We need a needle for a hand-operated drain valve at 414 bar; it opens fully in two turns and 1.5 mm. Measure from the valve body's front face, minus going in.

- Seat, soft stainless steel: 60 degree land from 2.5 to 3.8 mm, its wide edge at −27.5, in a 7.8 mm chamber.
- Spring-loaded PTFE seal for a 6.35 mm rod: −21.4 to −17.9. Backup ring, 6.4 mm bore: to −16.
- Bronze bonnet: M8 × 0.75 female thread from −16 to −0.75, then a 7.25 mm bore to a lip at +0.5, which is the open stop, then a 6.1 mm hole to +6.5.
- Knob: 6 mm bore from +8.5 to +19.5, an M4 set screw at +13 and an M3 screw on the axis from the front.

Hand torque reaches 2 N m. Water, organic solvents and dilute acid buffers touch the tip. Yearly need: 300.

The tip must press into a soft seat for years without scoring, and the seal needs a hard, smooth rod. That calls for hardened stainless steel: 420, turned, with the point and the 6.35 mm seal diameter hardened and ground. It resists acid buffers less well than 316, which is the price of the hardness.

The 60 degree cone runs from a 2 mm tip to the full shank, so it covers the whole land. When open, its wide end is still at −23.8, behind the seal, so the seal always rides on the cylinder.

The M8 × 0.75 thread is 12 mm long, and two turns give the 1.5 mm. A 7 mm collar ends at −1 when shut and meets the lip after exactly that travel. A 5.7 mm neck separates the collar from the 5.96 mm stem. A flat at the set screw carries the knob's torque, and the end is tapped M3.

The model, in CadQuery:

```python
"""Needle."""

from math import radians, tan
import cadquery as cq

RELIEF_L = 2
SEAT_Z = -27.5
LIP_Z = 0.5
NEEDLE_D, NEEDLE_PITCH, NEEDLE_TURNS, NEEDLE_THREAD, COLLAR_D, STEM_D, STEM_END = 8, 0.75, 2, (-14.5, -2.5), 7, 6, 19.5
COLLAR_Z = LIP_Z - NEEDLE_PITCH * NEEDLE_TURNS
STEM_NECK_D = 5.7
STEM_FLAT = 2.5
NEEDLE_TIP_D = 2
SHANK_D = 6.35
LAND_D = 3.8
NEEDLE_TIP, NEEDLE_CONE = (SEAT_Z + (d - LAND_D) / 2 / tan(radians(30)) for d in (NEEDLE_TIP_D, SHANK_D))
KNOB_SCREW_Z = 13
RUN_PLAY = 0.04
THREAD_CHAMFER = 0.49


def tapped(wp, d, depth):
    """A blind tapped hole, down from each current location."""
    return wp.cboreHole(0.8 * d + 0.1, d, depth, depth + 0.6 * d)


needle = (
    cq.Workplane("XZ")
    .polyline([
        (0, NEEDLE_TIP),
        (NEEDLE_TIP_D / 2, NEEDLE_TIP),
        (SHANK_D / 2, NEEDLE_CONE),
        (SHANK_D / 2, NEEDLE_THREAD[0]),
        (NEEDLE_D / 2 - THREAD_CHAMFER, NEEDLE_THREAD[0]),
        (NEEDLE_D / 2, NEEDLE_THREAD[0] + THREAD_CHAMFER),
        (NEEDLE_D / 2, NEEDLE_THREAD[1] - THREAD_CHAMFER),
        (NEEDLE_D / 2 - THREAD_CHAMFER, NEEDLE_THREAD[1]),
        (COLLAR_D / 2, NEEDLE_THREAD[1]),
        (COLLAR_D / 2, COLLAR_Z),
        (STEM_NECK_D / 2, COLLAR_Z),
        (STEM_NECK_D / 2, COLLAR_Z + RELIEF_L),
        ((STEM_D - RUN_PLAY) / 2, COLLAR_Z + RELIEF_L),
        ((STEM_D - RUN_PLAY) / 2, STEM_END),
        (0, STEM_END),
    ])
    .close()
    .revolve(360, (0, 0), (0, 1))
)
needle = needle.cut(
    cq.Workplane("XY", origin=(0, STEM_FLAT + 1, KNOB_SCREW_Z)).box(STEM_D, 2, 6)
)
needle = tapped(needle.faces(">Z").workplane(origin=(0, 0, STEM_END)), 3, 5.5)

result = needle
```
